- Carries a servomotor's rear bearing, brake, circuit boards and connectors. IP54, up to about 85 °C, 3,000 a year.
- Datum: the motor case's rear face, z rearward, y up.
- Case: 63 mm square; spigot 57.97 x 3 mm with O-ring. Four M3 screws arrive at (-17.3, 27.8) and its quarter turns.
- Cover: starts at z 27, with a 58 mm recess 3.2 mm deep and M3 screws in the same four places.
- Bearing: 22 x 7 mm, z 11 to 18, pushed rearward with 40 N.
- Brake: 44 mm, z -5 to 11, 1.4 N m, four M3 threads on a 36 mm circle at 45°. Motor leads pass 23 mm below the axis.
- Boards: 52 mm, on four M2.5 spacers in a 37 x 21 mm grid, from z 20.2.
- Connectors: two M10 x 0.75 tails from above, x ±8, z 17.5, on a flat at y 31; one M2 screw at x -11.5, z 8.5.
- Corners stay open for a key at (±26.5, ±26.5).

One 3.2 mm web does most of the work. The brake screws to its front and the bearing sits in its hub. A lip behind the bearing takes the 40 N, and the brake's face closes the seat in front with 0.1 mm of play.

Two rooms, two windows, a boss and four spacer pads on one piece would be slow to mill, so it is die cast in A380. The outside has 0.6° of draft and the board room 2.5°. The end faces, spigot and bearing seat carry 0.8 mm of stock. Bearing seat, recess and spigot are then turned.

The M3 threads lie 32.7 mm from the axis, outside the O-rings at 29 mm, so the screws need no seals of their own.

Two windows, 26 mm wide, pierce the web. The lower one passes the motor's leads; the upper one clears the space under the connector tails.

The top is machined flat at 31 mm, because seals cannot sit on a drafted face. The stepped corners leave 5.7 mm from the key's axis to the wall.

The part in CadQuery (millimetres):

```python
"""Rear shield."""

from math import cos, radians, sin, tan
import cadquery as cq

STOCK = 0.8  # on the machined faces of die castings
PITCH = {2: 0.4, 2.5: 0.45, 3: 0.5, 4: 0.7, 5: 0.8, 6: 1, 8: 1, 10: 0.75}  # M8 and M10 are the connectors' fine threads
CLEAR = {2: 2.4, 2.5: 2.7, 3: 3.4, 4: 4.5}
DRILL_POINT = 140
EDGE, LEAD = 0.3, 0.5  # broken edges and lead-in chamfers
B608 = (8, 22, 7, 12.5)
END_PLAY = 0.1
INNER_THREAD = 3
MOTOR_W = 63
SHIELD_L = 27
FLAT, RIB, RIB_ROOT, RIB_R = 18, (20.2, 29.5), (20.7, 24.2), 0.8  # half a corner of the stepped section
TIE = (-17.3, 27.8)
TIE_THREAD = 3
SPIGOT_D, SPIGOT_L, RECESS_L, SPIGOT_PLAY = 58, 3, 3.2, 0.03
GROOVE_D = 56.4
GROOVE_W = 1.4
GROOVE_FROM = 0.5
TIE_DEPTH = 6.5
COVER_SCREW_DEPTH = 7.5
OUTER_DRAFT, INNER_DRAFT, CAST_R = 0.6, 2.5, 1
WEB_FROM, WEB_T, BOSS_TO, REAR_BOSS_D, LIP_D = 11, 3.2, 20.2, 28, 18
BRAKE_ROOM_D, BRAKE_SEAT_D, BOARD_ROOM_D = 55.5, 45, 53.6
WINDOW_W, WINDOW_FROM, WINDOW_D, WINDOW_R = 26, 18, 52, 1.5
POST_GRID, POST_D, POST_THREAD, POST_DEPTH = (37, 21), 5.5, 2.5, 6.8
BRAKE_PCD = 36
SOCKET_FROM, SOCKET_OFFSET = 17.5, 8
TOP_FACED = 0.5  # a flat seat for the seals on the drafted casting
EAR = (-3.5, 9)
EAR_THREAD = 2
TAIL_THREAD = 10
SOCKET_DEPTHS = (9.5, 11.2)
EAR_DEPTHS = (4.4, 5)
TOP = MOTOR_W / 2 - TOP_FACED


def polar(r, angle):
    return r * cos(radians(angle)), r * sin(radians(angle))


def turned(point, angle):
    x, y = point
    return x * cos(radians(angle)) - y * sin(radians(angle)), x * sin(radians(angle)) + y * cos(radians(angle))


def square_of(pcd):
    return [polar(pcd / 2, 45 + 90 * k) for k in range(4)]


TIES = [turned(TIE, 90 * k) for k in range(4)]
POSTS = [(i * POST_GRID[0] / 2, j * POST_GRID[1] / 2) for i in (-1, 1) for j in (-1, 1)]
SOCKETS = POWER_X, BUS_X = -SOCKET_OFFSET, SOCKET_OFFSET
EAR_X, EAR_FROM = POWER_X + EAR[0], SOCKET_FROM - EAR[1]


def half_section(*corners):
    """The sketch of a turned piece: corners (diameter, z), with a third value where a corner is chamfered."""
    points = [cq.Vector(c[0] / 2, c[1]) for c in corners]
    outline = []
    for k, corner in enumerate(corners):
        before, here, after = points[k - 1], points[k], points[(k + 1) % len(points)]
        outline += [here + (p - here).normalized() * corner[2] for p in (before, after)] if len(corner) > 2 else [here]
    return cq.Sketch().polygon([p.toTuple() for p in outline + outline[:1]])


def revolved(section):
    """The turned piece of a half section, about the Z axis."""
    return cq.Workplane("XZ").placeSketch(section).revolve(360, (0, 0, 0), (0, 1, 0))


def drill_depth(thread, depth):
    return round(depth + 2 * PITCH[thread], 1)


def tap_drill(thread):
    return round(thread - PITCH[thread], 2)


def tapped(places, thread, depth, drilled=None):
    """What tap and tap drill take out at each place, from its z = 0 down."""
    core, drilled = tap_drill(thread), drilled or drill_depth(thread, depth)
    point = core / 2 / tan(radians(DRILL_POINT / 2))
    tool = revolved(half_section(
        (0, 1), (thread, 1), (thread, -depth), (core, -depth), (core, -drilled), (0, -drilled - point))).val()
    return cq.Workplane("XY").newObject([tool.moved(place) for place in places])


def facing(origin, way):
    return cq.Location(cq.Plane(origin, normal=way))


def case_corners():
    half = [(MOTOR_W / 2, FLAT), RIB[::-1], RIB_ROOT[::-1], RIB_ROOT, RIB, (FLAT, MOTOR_W / 2)]
    return [turned(p, 90 * k) for k in range(4) for p in half]


def case_body(start, end, draft=0):
    """The motor's square section with its stepped corners, narrowing toward the rear by the draft."""
    return (
        cq.Workplane("XY", origin=(0, 0, start))
        .polyline(case_corners()).close()
        .extrude(end - start, taper=draft)
        .edges().filter(lambda edge: edge.BoundingBox().zlen > 1)
        .fillet(RIB_R)
    )


def seal_groove(d, root, z):
    """Corners of an O-ring's groove in a seat of diameter d, from z."""
    return [(d, z), (root, z), (root, z + GROOVE_W), (d, z + GROOVE_W)]


def spigot(z):
    """Corners of a case spigot with its O-ring groove, from its shoulder at z."""
    d = SPIGOT_D - SPIGOT_PLAY
    return [(d, z), *seal_groove(d, GROOVE_D, z + GROOVE_FROM), (d, z + SPIGOT_L, EDGE)]


def slope(length, angle=INNER_DRAFT):
    """What a drafted diameter changes over a length."""
    return 2 * length * tan(radians(angle))


def rounded(section, *corners):
    """A half section with the cast radius at the corners (diameter, z)."""
    for d, z in corners:
        section = section.reset().vertices(cq.NearestToPointSelector((d / 2, z, 0))).fillet(CAST_R)
    return section.reset()


def rear_shield_casting():
    back, end, web = SHIELD_L + STOCK, SHIELD_L + SPIGOT_L + STOCK, WEB_FROM + WEB_T
    outside, core, seat = SPIGOT_D + 2 * STOCK, B608[1] - 2 * STOCK, WEB_FROM - STOCK
    front_floor = (BRAKE_ROOM_D - slope(WEB_FROM + STOCK + EDGE, 3), WEB_FROM + EDGE)
    rear_floor = (BOARD_ROOM_D - slope(end - web), web), (REAR_BOSS_D + slope(BOSS_TO - web, 5), web)
    core_end, lip, root = WEB_FROM + B608[2] - LEAD, LIP_D - 2 * STOCK, (outside + slope(SPIGOT_L, 4), back)

    casting = case_body(-STOCK, back, OUTER_DRAFT)
    casting = casting.union(revolved(rounded(half_section(
        (0, SHIELD_L), (MOTOR_W - 1, SHIELD_L), (MOTOR_W - 1, back), root, (outside, end), (0, end)), root)))
    casting = casting.cut(revolved(rounded(half_section(
        (0, -STOCK), (BRAKE_ROOM_D, -STOCK), front_floor, (BRAKE_SEAT_D, front_floor[1]), (BRAKE_SEAT_D - 1, seat), (core, seat),
        (core - slope(core_end - seat, 3), core_end), (lip, core_end), (lip - slope(BOSS_TO - core_end, 6), BOSS_TO), (0, BOSS_TO)),
        front_floor)))
    casting = casting.cut(revolved(rounded(half_section(
        (0, end), (BOARD_ROOM_D, end), *rear_floor, (REAR_BOSS_D, BOSS_TO), (0, BOSS_TO)), *rear_floor)))

    post_l = BOSS_TO - web + EDGE
    casting = casting.union(
        cq.Workplane("XY", origin=(0, 0, web - EDGE))
        .pushPoints(POSTS)
        .circle((POST_D + slope(post_l, 3)) / 2)
        .extrude(post_l, taper=3)
    )

    windows = (
        cq.Sketch()
        .circle(WINDOW_D / 2)
        .rect(WINDOW_W, WINDOW_D + 1, mode="i")
        .rect(WINDOW_D, 2 * WINDOW_FROM, mode="s")
        .reset()
        .vertices()
        .fillet(WINDOW_R)
        .reset()
    )
    down = cq.Plane((0, 0, web), (1, 0, 0), (0, 0, -1))
    casting = casting.cut(cq.Workplane(down).placeSketch(windows).extrude(web - seat + EDGE, taper=-2))
    return casting.cut(cq.Workplane("XY", origin=(0, 0, web)).placeSketch(windows).extrude(2 * CAST_R, taper=-2))


far, end, lip = 2 * MOTOR_W, SHIELD_L + SPIGOT_L, WEB_FROM + B608[2] + END_PLAY
shield = rear_shield_casting().intersect(revolved(half_section(
    (BRAKE_SEAT_D + 1, WEB_FROM), (BRAKE_SEAT_D + 1, RECESS_L), (SPIGOT_D, RECESS_L), (SPIGOT_D, 0, EDGE), (far, 0), (far, SHIELD_L),
    *spigot(SHIELD_L), (LIP_D, end), (LIP_D, lip), (B608[1], lip), (B608[1], WEB_FROM, EDGE))))
shield = shield.cut(cq.Workplane("XZ", origin=(0, TOP, 0)).rect(far, far).extrude(-MOTOR_W))
shield = (
    shield
    .cut(tapped([facing((*p, 0), (0, 0, -1)) for p in TIES], TIE_THREAD, TIE_DEPTH))
    .cut(tapped([facing((*p, SHIELD_L), (0, 0, 1)) for p in TIES], TIE_THREAD, COVER_SCREW_DEPTH))
    .cut(cq.Workplane("XY").pushPoints(square_of(BRAKE_PCD)).circle(CLEAR[INNER_THREAD] / 2).extrude(far))
    .cut(tapped([facing((*p, BOSS_TO), (0, 0, 1)) for p in POSTS], POST_THREAD, POST_DEPTH))
    .cut(tapped([facing((x, TOP, SOCKET_FROM), (0, 1, 0)) for x in SOCKETS], TAIL_THREAD, *SOCKET_DEPTHS))
    .cut(tapped([facing((EAR_X, TOP, EAR_FROM), (0, 1, 0))], EAR_THREAD, *EAR_DEPTHS))
)

result = shield
```
